Outer segment of the index and ring fingers of a transparent prosthetic hand, 80 a year, for dry indoor use.

Datum: the middle joint's axis, z toward the tip, y toward the back of the finger. The joint is a 3.14 mm metal sleeve, and the finger's first segment leaves a 10.8 mm wide window for you there. A coupler, 3.6 mm wide with a 4.4 mm radius eye, pulls on a second 3.14 mm sleeve, 10.3 mm from the joint and 32° from z toward the palm. That sleeve has a head, 4 mm across and 1 mm high, on one side. Its other end, 9.6 mm from the head, takes a screw with a head 4 mm across and 1.6 mm high. The coupler points straight back when the finger is open, and square out of the palm side when it is closed.

The tip carries 0.25 kg on its pad. The coupler pulls with up to about 150 N in a closed fist. Reach may be up to 46 mm, width 16 mm.

A rounded solid with two pivots close together is an easy print in clear resin, and it needs no tooling.

The ears are 10.4 mm wide, which leaves 0.2 mm on each side in the window. A 4 mm slot takes the coupler. It is open to the rear and to the palm side, because the coupler swings through about 90° between open and closed.

On one side the sleeve's head sinks 1 mm into the ear and lies flush. That leaves 2.2 mm of resin under the head and 3.2 mm on the other side. Half of 150 N on 2.2 × 3.14 mm is 11 MPa. On the other side the screw's head stands 1.8 mm out from the ear, and the slanted face clears it by 0.7 mm. Both pivot holes are reamed to 3.2 mm, for 0.06 mm play on the sleeves, since a bare print doesn't hold such a fit. The program draws them finished, so print them at 3 mm.

From the joint the tip reaches 41 mm. Beyond the ears it fills out to about 14 mm, behind a slanted face, and narrows to a rounded end. A fine groove runs round it.

CAD program (FreeCAD, mm):

```python
"""Fingertip."""

import math
import FreeCAD as App
import Part
from FreeCAD import Vector

SIDE_PLAY = 0.2  # beside each moving resin face
LINE_W, LINE_DEPTH = 0.4, 0.2  # the fine groove round the tip
FINGERS = {
    "little": (-27.4, 76.5, -2.5, 2, 9, 34),
    "ring": (-8.7, 88, -1, -1.5, 13, 41),
    "middle": (8.8, 98, 0, -2.5, 13, 43),
    "index": (27.4, 88, 2.5, -6, 13, 41),
}
CRANK_L = 10.3
CRANK_ANGLE = 32
COUPLER_W = 3.6
FINGER_EYE = 4.4  # both eyes of a finger's coupler, which bear the drive's peak in a closed fist
SLOT_W, FINGER_EYE_ROOM = COUPLER_W + 2 * SIDE_PLAY, FINGER_EYE + 2 * SIDE_PLAY
EARS_W = 10.4
EAR_R = 4
CRANK_EAR_R = 3.5
JOINT_HOLE = 3.2
SLEEVE_HEAD = 1
HEAD_SEAT_D = 4.4
CRANK_SEAT = EARS_W / 2 - SLEEVE_HEAD
TIP_ROWS = [(0.15, 7.1, -7.2, 5.6, 3.4), (0.3, 6.8, -6.2, 6.2, 3.2), (0.48, 6.4, -4.8, 6.6, 3), (0.66, 6.4, -5.4, 5.8, 2.8), (0.82, 6.4, -6, 4, 2.8), (1, 5.7, -5.2, 2.1, 3)]
TIP_BASE = ((-8, 12.6), (7, 7))  # the slanted face behind the ears
TIP_LINE = 0.48  # share of the length


def polar(r, angle, at=(0, 0)):
    return at[0] + r * math.cos(math.radians(angle)), at[1] + r * math.sin(math.radians(angle))


CRANK = polar(CRANK_L, 90 + CRANK_ANGLE)


def even(rows, count):
    """Rows at even steps, on curves that pass through the given ones and never overshoot them."""
    steps = [math.hypot(b[0] - a[0], max(abs(v - u) for u, v in zip(a[1:4], b[1:4]))) for a, b in zip(rows, rows[1:])]
    rates = [[(v - u) / h for u, v in zip(a, b)] for a, b, h in zip(rows, rows[1:], steps)]
    slopes = [rates[0], *([2 * p * q / (p + q) if p * q > 0 else 0 for p, q in zip(a, b)] for a, b in zip(rates, rates[1:])), rates[-1]]
    out = []
    for i in range(count):
        s, k = i * sum(steps) / (count - 1), 0
        while k < len(steps) - 1 and s > steps[k]:
            s, k = s - steps[k], k + 1
        t, h = s / steps[k], steps[k]
        out.append([(1 + 2 * t) * (1 - t) ** 2 * a + t * (1 - t) ** 2 * h * p + t * t * (3 - 2 * t) * b + t * t * (t - 1) * h * q for a, b, p, q in zip(rows[k], rows[k + 1], slopes[k], slopes[k + 1])])
    return out


def spline(points, start, end):
    """Poles of the cubic through points at parameters 0, 1, 2..., with these end derivatives."""
    last = len(points) - 1
    poles = [points[0], points[0] + start / 3, *points[1:-1], points[-1] - end / 3, points[-1]]
    for _ in range(40):  # each sweep brings the inner poles closer to their solution
        for k in range(1, last):
            a, b = 1 / 4 if k == 1 else 1 / 6, 1 / 4 if k == last - 1 else 1 / 6
            poles[k + 1] = (points[k] - poles[k] * a - poles[k + 2] * b) / (1 - a - b)
    return poles


def section(z, half, low, high, n):
    """A full oval across Z; n = 2 is an ellipse, 6 nearly square."""
    edges = []
    for way in (1, -1):
        turns = [k * math.pi / 200 for k in range(201)]
        rise = [math.sin(t) ** (2 / n) if 0 < k < 200 else 0 for k, t in enumerate(turns)]
        fine = [Vector(half * math.copysign(abs(math.cos(t)) ** (2 / n), math.cos(t)), (low + high + way * (high - low) * r) / 2, z) for t, r in zip(turns, rise)]
        run = [0]
        for a, b in zip(fine, fine[1:]):
            run.append(run[-1] + (b - a).Length)
        points = [fine[0]]
        for k in range(1, 12):
            s = run[-1] * k / 12
            i = max(j for j, r in enumerate(run) if r <= s)
            points.append(fine[i] + (fine[i + 1] - fine[i]) * ((s - run[i]) / (run[i + 1] - run[i])))
        points.append(fine[-1])
        tangent = Vector(0, way * run[-1] / 12, 0)
        poles = spline(points, tangent, tangent * -1)
        curve = Part.BSplineCurve()
        curve.buildFromPolesMultsKnots(poles[::way], [4] + [1] * 11 + [4], [float(k) for k in range(13)], False, 3)
        edges.append(curve.toShape())
    return Part.Wire(edges)


def closed_end(row, depth):
    """Rows that close an end over that depth: a flat with a round edge."""
    z, half, low, high, n = row
    out = []
    for f in (0.15, 0.3, 0.45, 0.6, 0.75, 0.87, 0.96, 1):
        side = (1 - f) * abs(depth)
        out.append((z + depth * (1 - math.sqrt(1 - f * f)), half - side, low + side, high - side, n))
    return out


def body(rows, end):
    """A smooth solid through rows along Z, its far end closed over that depth."""
    last = closed_end(rows[-1], -end)[::-1]
    return Part.makeLoft([section(*row) for row in even([*rows[:-1], *last], 28)], True, False, False, 8)


def lobes(width, *circles):
    """A plate round circles (centre, radius), as a belt lies round pulleys; they go anticlockwise."""
    turns = []
    for (a, ra), (b, rb) in zip(circles, circles[1:] + circles[:1]):
        dy, dz = b[0] - a[0], b[1] - a[1]
        turns.append(math.degrees(math.atan2(dz, dy) - math.acos((ra - rb) / math.hypot(dy, dz))))
    arcs = []
    for i, (centre, radius) in enumerate(circles):
        sweep = (turns[i] - turns[i - 1]) % 360
        arcs.append([Vector(-width / 2, *polar(radius, turns[i - 1] + f * sweep, centre)) for f in (0, 0.5, 1)])
    edges = []
    for arc, following in zip(arcs, arcs[1:] + arcs[:1]):
        edges += [Part.Arc(*arc).toShape(), Part.makeLine(arc[2], following[0])]
    return Part.Face(Part.Wire(edges)).extrude(Vector(width, 0, 0))


def outline(width, *corners):
    points = [Vector(-width / 2, y, z) for y, z in corners]
    return Part.Face(Part.makePolygon(points + points[:1])).extrude(Vector(width, 0, 0))


def fine_line(solid, z):
    """The groove of a seam round a solid, at that height."""
    cut = solid.common(Part.makePlane(100, 100, Vector(-50, -50, z))).Faces[0]
    core = cut.makeOffset2D(-LINE_DEPTH).translated(Vector(0, 0, -LINE_W / 2)).extrude(Vector(0, 0, LINE_W))
    return Part.makeBox(100, 100, LINE_W, Vector(-50, -50, z - LINE_W / 2)).cut(core)


length = FINGERS["index"][5]

(y0, z0), (y1, z1) = TIP_BASE
tip = body([(share * length, *row) for share, *row in TIP_ROWS], 3)
tip = tip.cut(fine_line(tip, TIP_LINE * length))
tip = tip.cut(outline(20, (y0 - 3, z0), (y0, z0), (y1, z1), (y1 + 3, z1), (y1 + 3, 0), (y0 - 3, 0)))

ears = lobes(EARS_W, ((0, 0), EAR_R), ((2.2, 9), 2), ((-2, 12), 2), (CRANK, CRANK_EAR_R))
ears = ears.makeFillet(0.6, [e for e in ears.Edges if abs(abs(e.CenterOfMass.x) - EARS_W / 2) < 1e-3])
tip = tip.fuse(ears)

tip = tip.cut(lobes(SLOT_W, (CRANK, FINGER_EYE_ROOM), ((CRANK[0] - 8, CRANK[1] + 2), FINGER_EYE_ROOM), ((-6, -6), 4), ((6, -6), 4), ((6, 1), 4)))
for centre in ((0, 0), CRANK):
    tip = tip.cut(Part.makeCylinder(JOINT_HOLE / 2, 20, Vector(-10, *centre), Vector(1, 0, 0)))
tip = tip.cut(Part.makeCylinder(HEAD_SEAT_D / 2, 5, Vector(CRANK_SEAT, *CRANK), Vector(1, 0, 0)))  # seat of the sleeve's head

result = tip
Part.show(result)
```
